- This part is the engine-side half of a welded silencer on a 43 cc two-stroke engine.
- Datum: centre of the exhaust port, on the face of its 0.5 mm gasket.
- Port: slot 18 x 10.5 mm, long side level. Two M5 screws sit 15.5 mm either side of its centre. They pass right through the silencer, inside 8 mm spacer tubes that bear on this part's inner face.
- Outer edge: welded to a flat partition plate 20.5 mm out from the gasket face. The other half is welded to the plate's far side.
- Room: 38 mm forward and 50 mm rearward of the port's centre, 27 mm above it and 105 mm below it. Close to the engine the crankcase takes some of this. Its plates stand 35 mm forward and 35 mm rearward of the port's centre and reach 17.5 mm out from the gasket face, or 19 mm at an ear on the forward one, 36 mm below the port's centre. Behind that ear a 10 mm boss, 13 mm out from the gasket face, comes to 27 mm forward.
- Metal at up to about 250 C; rain and wet grass outside.
- 60,000 a year.

The port sits near the top of the room, so the box hangs down from it. It is 52 x 96 mm and 20.5 mm deep, with the port 35.5 mm above its middle.

DC01 sheet, 1 mm thick, is blanked, drawn, trimmed and pierced. It draws well, welds to the plate and is painted against rust. Plan corners of 12 mm and a 5 mm radius round the floor let the sheet flow without tearing.

A flange, 10 mm wide but for one cut, gives the weld its land. The whole part is then 72 x 116 mm, which stays 2 mm inside the forward limit. The box's side passes the crankcase's boss by 1 mm, but the back of a flange 10 mm wide all round would pass the ear by only 0.5 mm. A welded pressing can be out by that much, and would then rest on the ear and not on its gasket. So the flange's forward edge is cut back to 8 mm wide over a 20 mm length, centred 36 mm below the port; it ends 1 mm short of the ear. This leaves the weld 6 mm of flat land there. The partition plate lies 1 mm further out, and passes the ear by 1.5 mm even with no such cut.

The 5.5 mm screw holes lie in the flat floor, clear of the radius, so the spacer tubes stand square. The tubes carry the screws' force, and the thin walls aren't crushed. Between port and screw hole 3.75 mm of metal is left.

The part in FreeCAD (millimetres):

```python
"""Inner muffler shell.

The origin is the middle of the box, on the partition plate's face: 35.5 mm below
the port's centre and 20.5 mm out from the gasket face. X points rearward, Y up, Z to the engine.
"""

import FreeCAD as App
import Part
from FreeCAD import Vector

CLEAR = {4: 4.5, 5: 5.5, 6: 6.6, 8: 9}
PORT = (18, 10.5)
EXHAUST_Z = 72.5
PORT_SCREWS = [(-15.5, 0), (15.5, 0)]  # from the exhaust port's centre
MUFFLER, MUFFLER_Z, MUFFLER_DEPTH, MUFFLER_RIM, MUFFLER_T = (52, 96), 37, 20.5, 10, 1
MUFFLER_SCREWS = [(x, EXHAUST_Z - MUFFLER_Z) for x, _ in PORT_SCREWS]
MUFFLER_CORNER = 12
EAR_DROP, EAR_CUT = 36, (2, 20)  # the crankcase's ear: how far below the port, and the flange's cut for it, depth and length


def rounded_box(width, height, depth, radius):
    """A box centred on the Z axis, standing on z = 0, with its upright edges rounded."""
    box = Part.makeBox(width, height, depth, Vector(-width / 2, -height / 2, 0))
    return box.makeFillet(radius, [e for e in box.Edges if e.BoundBox.ZLength > 1])


def muffler_form(inset=0):
    """A muffler shell filled to its outer face, or with inset to its inner one."""
    top = MUFFLER_T - inset
    width, height = (side - 2 * inset for side in MUFFLER)
    depth = MUFFLER_DEPTH - inset
    slab = Part.makeBox(140, 150, 10, Vector(-70, -75, top - 10))
    bowl = rounded_box(width, height, depth, MUFFLER_CORNER - inset)
    bowl = bowl.makeFillet(5 - inset, [e for e in bowl.Edges if e.CenterOfMass.z > depth - 0.1])
    form = slab.fuse(bowl).removeSplitter()
    # the edges where the bowl meets the slab
    foot = [
        e
        for e in form.Edges
        if abs(e.CenterOfMass.x) < width
        and abs(e.CenterOfMass.y) < height / 2 + 1
        and abs(e.CenterOfMass.z - top) < 0.1
    ]
    return form.makeFillet(2 + inset, foot)


def muffler_rim():
    width, height = (side + 2 * MUFFLER_RIM for side in MUFFLER)
    return rounded_box(width, height, MUFFLER_DEPTH, MUFFLER_CORNER + MUFFLER_RIM)


def muffler_shell():
    screws = [Part.makeCylinder(CLEAR[5] / 2, MUFFLER_DEPTH, Vector(x, y, 0)) for x, y in MUFFLER_SCREWS]
    return muffler_form().cut(muffler_form(MUFFLER_T)).common(muffler_rim()).cut(screws)


def slot(length, width, depth):
    """An upright slot centred on the origin, its length along X."""
    r = width / 2
    x = length / 2 - r
    outline = [
        Part.LineSegment(Vector(-x, -r, 0), Vector(x, -r, 0)),
        Part.Arc(Vector(x, -r, 0), Vector(x + r, 0, 0), Vector(x, r, 0)),
        Part.LineSegment(Vector(x, r, 0), Vector(-x, r, 0)),
        Part.Arc(Vector(-x, r, 0), Vector(-x - r, 0, 0), Vector(-x, -r, 0)),
    ]
    return Part.Face(Part.Wire([c.toShape() for c in outline])).extrude(Vector(0, 0, depth))


port = slot(*PORT, MUFFLER_DEPTH).translated(Vector(0, EXHAUST_Z - MUFFLER_Z, 0))

# the flange's forward edge stops short of the crankcase's ear
ear_cut = Part.makeBox(
    2 * EAR_CUT[0],
    EAR_CUT[1],
    MUFFLER_DEPTH,
    Vector(
        -MUFFLER[0] / 2 - MUFFLER_RIM - EAR_CUT[0],
        EXHAUST_Z - MUFFLER_Z - EAR_DROP - EAR_CUT[1] / 2,
        0,
    ),
)

result = muffler_shell().cut(port).cut(ear_cut).removeSplitter()
Part.show(result)
```
